Between a robot's turning wrist and its air gripper sits the part to be designed here. The wrist's shaft, 12 mm thick, stands 22 mm past the datum plane and has a 3 mm cross hole 11 mm from it, which lies level at both ends of the wrist's half turn; the wrist's cover lies 1 mm behind the plane.

The gripper's rear face, 34 x 26 mm on the same axis, has four M3 threads at ±13 and ±9 mm, and an open 16 mm cylinder with an O-ring in a 21 mm recess round it. This part closes that cylinder and feeds it air at up to 0.8 MPa from a 4 mm tube with an M5 fitting below. When the jaws are open, the piston rests flat against it. The wrist turns with up to 1.1 N m, and the load is 30 N, 148 mm ahead of the gripper's rear face. Build rate: 300 a year.

I make a round hub for the shaft and a rectangular flange for the gripper, milled in one piece from 6061-T6 and anodised.

The hub is 22 mm across with a 12.02 mm bore, 24 mm deep, so the shaft never touches bottom. A 3 mm pin through both carries the turning: 1.1 N m across the 12 mm shaft is about 92 N at each side. The hub is 34 mm long because the gripper's screws go in from behind. With the wrist's cover 1 mm further back there are 35 mm, and an M3 x 30 screw with its head needs 33.

The flange is 36 x 30 x 25 mm, a little larger than the gripper's face. Its front is flat for the O-ring. An M5 port from below meets a 6 mm hole on the axis, which opens into a recess 12 mm wide and 1 mm deep, so air gets at the piston even when it rests there.

The part in CadQuery (millimetres):

```python
"""Tool block."""

from math import radians, tan
import cadquery as cq

BOTH = (1, -1)
PITCH = {5: 0.8}
CLEAR = {3: 3.4}
LEAD_IN = 0.5
OUTPUT_D = 12
AIR_RECESS = (12, 1)  # lets the air onto a piston that lies on its stop
HUB_D, HUB_L, HUB_PIN_X, TOOL_L, TOOL_HALF_H, TOOL_PORT_X = 22, 34, 11, 59, 15, 47
GRIPPER_SCREWS = [(a * 13, b * 9) for a in BOTH for b in BOTH]


def turned(profile):
    """Revolves a profile of (x, diameter) about x."""
    points = [(x, d / 2) for x, d in profile]
    return cq.Workplane("XY").polyline(points).close().revolve(360, (0, 0), (1, 0))


def make_tool_block():
    block = (
        cq.Workplane("YZ", origin=(HUB_L, 0, 0))
        .rect(36, 2 * TOOL_HALF_H)
        .extrude(TOOL_L - HUB_L)
        .edges("|X")
        .fillet(2)
    )
    hub = cq.Workplane("YZ").circle(HUB_D / 2).extrude(HUB_L)

    bore_d = OUTPUT_D + 0.02
    bore = turned([(0, 0), (0, bore_d + 2 * LEAD_IN), (LEAD_IN, bore_d), (24, bore_d), (24, 0)])
    pin = cq.Workplane("XZ", origin=(HUB_PIN_X, 0, 0)).circle(3 / 2).extrude(HUB_D / 2, both=True)
    screws = (
        cq.Workplane("YZ", origin=(HUB_L, 0, 0))
        .pushPoints(GRIPPER_SCREWS)
        .circle(CLEAR[3] / 2)
        .extrude(TOOL_L - HUB_L)
    )

    # air to the gripper
    recess_d, recess_depth = AIR_RECESS
    air = turned([
        (TOOL_L, 0),
        (TOOL_L, recess_d),
        (TOOL_L - recess_depth, recess_d),
        (TOOL_L - recess_depth, 6),
        (TOOL_L - 14, 6),
        (TOOL_L - 14 - 3 / tan(radians(70)), 0),
    ])
    port_plane = cq.Workplane("XY", origin=(TOOL_PORT_X, 0, -TOOL_HALF_H))
    thread = port_plane.circle(5 / 2).extrude(6)
    core = port_plane.circle((5 - PITCH[5]) / 2).extrude(TOOL_HALF_H)

    return block.union(hub).cut(bore).cut(pin).cut(screws).cut(air).cut(thread).cut(core)


result = make_tool_block()
```
